Two rotors of a 28 g indoor quadcopter turn anticlockwise, seen from above, and need this propeller: 400,000 a year.

Datum: the motor's front face, on its axis. The shaft is 0.8 mm across and stands out 4.5 mm. The motor's housing ends at +1.2 mm, with a 4.9 mm hole round the shaft. Nothing may rise above +12 mm.

Each rotor must lift 7 g at about 23,000 rpm and 12 g at 30,000 rpm, for no more than 0.55 mN·m. The next rotor's axis is 50 mm away. Above +4 mm the body comes within 23 mm; below that, parts lie under the rotor. When the aircraft is folded, this propeller and its neighbour lie parallel, with their centrelines 6.5 mm apart at the same height.

It is pushed on by hand with no other fastening, must not slip, and hits furniture often.

Knocks call for a blade that bends and springs back, so it is injection moulded in PA6, hub and two blades in one.

The diameter is 39 mm, which leaves 11 mm to the next rotor and 3.5 mm to the body. The chord peaks at 6.2 mm; at 20 degrees it covers 5.8 mm in plan, so folded blades pass side by side. The blade angle falls from 42 degrees at the hub to 16 at the tip, as the air meets the faster tip at a flatter angle. Lift and torque are still to be measured.

Most of the blade is 0.55 mm thick, so that nylon fills it. At 30,000 rpm a 0.05 g blade pulls with about 5 N on 2 mm² of root, under 3 MPa.

The bore is 0.85 mm with three flats 0.35 mm from the axis. The shaft crushes each by 0.05 mm over 3 mm, and stops on the bore's floor.

The model, in build123d:

```python
"""Propeller A. Anticlockwise: front right and rear left. The motor's front face lies at z = 22.9, its axis on z."""

from math import cos, radians, sin
from build123d import *

ARM_WALL = 1.05
POD_Z1 = 24.1
SHAFT_OUT = 4.5
CEILING_Z = POD_Z1 - ARM_WALL
MOTOR_Z = CEILING_Z - 0.15  # the motor's front face, 0.15 below the end wall of its housing
BLADE_T = 0.55
BLADE_ROWS = [(0.8, 2.6, 42, 28.2, 1), (2.5, 3.5, 36, 28.2, 0.7), (5, 4.8, 29, 28.25, 0.6), (8, 5.8, 23, 28.3, BLADE_T), (11, 6.2, 20, 28.45, BLADE_T),
              (13.7, 5.9, 18, 28.55, BLADE_T), (16, 5, 17, 28.65, BLADE_T), (17.8, 3.7, 16, 28.75, BLADE_T), (18.9, 2.3, 16, 28.85, 0.5), (19.5, 0.8, 16, 28.9, 0.35)]
BLADE_EDGE, BLADE_CAMBER = 0.22, 0.04
BLADE_FULLNESS = {-1: 0, -0.85: 0.5, -0.65: 0.85, -0.35: 1, 0: 1, 0.4: 1, 0.7: 0.92, 0.88: 0.62, 1: 0}  # along the chord: a tapered trailing edge and a round nose
HUB_D, HUB_Z0, HUB_Z1, HUB_BAND = 3.1, 24.1, 31, (26.8, 29.6)
HUB_FOOT_D, HUB_FOOT_Z = 2.7, 25.3
HUB_BORE, HUB_FLATS, HUB_FLOOR_Z = 0.85, 0.7, MOTOR_Z + SHAFT_OUT  # the shaft crushes three flats, and stops on the floor


def polar(radius, degrees):
    return Vector(radius * cos(radians(degrees)), radius * sin(radians(degrees)))


def level(z):
    return Plane.XY.offset(z)


def on_camber(row, hand, along):
    """A point of a blade section's middle line, from -1 at the trailing edge to 1 at the leading; hand 1 turns anticlockwise seen from above."""
    radius, chord, angle, z, _ = row
    step = polar(along * chord / 2, angle)
    return Vector(radius, hand * step.X, z + step.Y + BLADE_CAMBER * chord * (1 - along**2))


def blade_section(row, hand):
    _, _, angle, _, thickness = row
    lift = {along: Vector(0, 0, (BLADE_EDGE + share * (thickness - BLADE_EDGE)) / 2 / cos(radians(angle))) for along, share in BLADE_FULLNESS.items()}
    back, face = ([on_camber(row, hand, along) + step * side for along, step in lift.items()] for side in (1, -1))
    spacing = [(along + 1) / 2 for along in lift]
    return Face(Wire([Edge.make_spline(back, parameters=spacing), Edge.make_line(back[-1], face[-1]), Edge.make_spline(face, parameters=spacing), Edge.make_line(face[0], back[0])]))


hand = 1

with BuildPart() as prop:
    with BuildSketch(Plane.YZ):
        with BuildLine():
            Polyline((0, HUB_Z1), (0, HUB_Z0 + 0.7), (HUB_BORE / 2 + 0.2, HUB_Z0), (HUB_FOOT_D / 2, HUB_Z0), (HUB_D / 2 - 0.03, HUB_FOOT_Z), (HUB_D / 2, HUB_BAND[0]), (HUB_D / 2, HUB_BAND[1]))
            dome = HUB_Z1 - HUB_BAND[1]
            RadiusArc((HUB_D / 2, HUB_BAND[1]), (HUB_D / 2 - dome, HUB_Z1), -dome)
            Line((HUB_D / 2 - dome, HUB_Z1), (0, HUB_Z1))
        make_face()
    revolve(axis=Axis.Z)
    blade = loft([blade_section(row, hand) for row in BLADE_ROWS])
    add(blade.rotate(Axis.Z, 180))
    with BuildSketch(level(HUB_FLOOR_Z)):
        Circle(HUB_BORE / 2)
        RegularPolygon(HUB_FLATS / 2, 3, major_radius=False, mode=Mode.INTERSECT)
    extrude(amount=HUB_Z0 - HUB_FLOOR_Z, mode=Mode.SUBTRACT)

result = prop.part
```
